A thumb wheel moves the roller carriage of a tube bender in and out along this screw. The screw travels with the carriage and doesn't turn. Datum: the carriage's end face, with distances outward from it.

- Carriage: a 12 mm bore, 20 mm deep. An M6 set screw bears on the part in it, 5 mm in from the face.
- Thumb wheel: a nut, 26 mm long, threaded M18 x 2.5. Its near face moves from 0 to 72 mm from the datum, and the thread must be fully engaged throughout.
- Beyond the wheel the tail slides in an 18.5 mm bore. That bore starts 27 mm from the wheel's near face and ends 109 mm from it.
- Thrust: 16 kN from the carriage into the wheel.
- The setting must hold under load without a lock.
- 3,000 a year.

Full engagement at the far end needs 72 + 26 = 98 mm of thread. I make it 105 mm, so the tail still enters its guide bore there, and stops 4 mm short of the bore's end when the wheel is against the carriage.

The thrust is compression. On the thread's core of about 175 mm² it gives 16,000/175 = 91 MPa, which leaves room for some bending from side play. Bright C45 bar is enough, turned, threaded and blackened.

With a pitch of 2.5 mm the lead angle is 2.8 degrees, so the thread locks itself.

At the carriage end the bar steps down to a spigot of 11.95 mm, 19 mm long. It is 1 mm shorter than its bore, so the shoulder round it takes the thrust and the set screw only keeps it from turning or pulling out. Both ends are chamfered, to start the spigot in its bore and the wheel on the thread.

The model, in CadQuery:

```python
"""Adjusting screw."""

import cadquery as cq

SLIP = 0.05
CHAMFER, THREAD_CHAMFER = 1, 1.5  # turned ends
SCREW_D = 18
SCREW_L = 105
SPIGOT_BORE, SPIGOT_L = 12, 19  # the shoulder round the spigot takes the thrust

screw = cq.Workplane("XY").circle(SCREW_D / 2).extrude(SCREW_L).faces(">Z").edges().chamfer(THREAD_CHAMFER)
spigot = (
    cq.Workplane("XY")
    .circle((SPIGOT_BORE - SLIP) / 2)
    .extrude(-SPIGOT_L)
    .faces("<Z")
    .edges()
    .chamfer(CHAMFER)
)

result = screw.union(spigot)
```
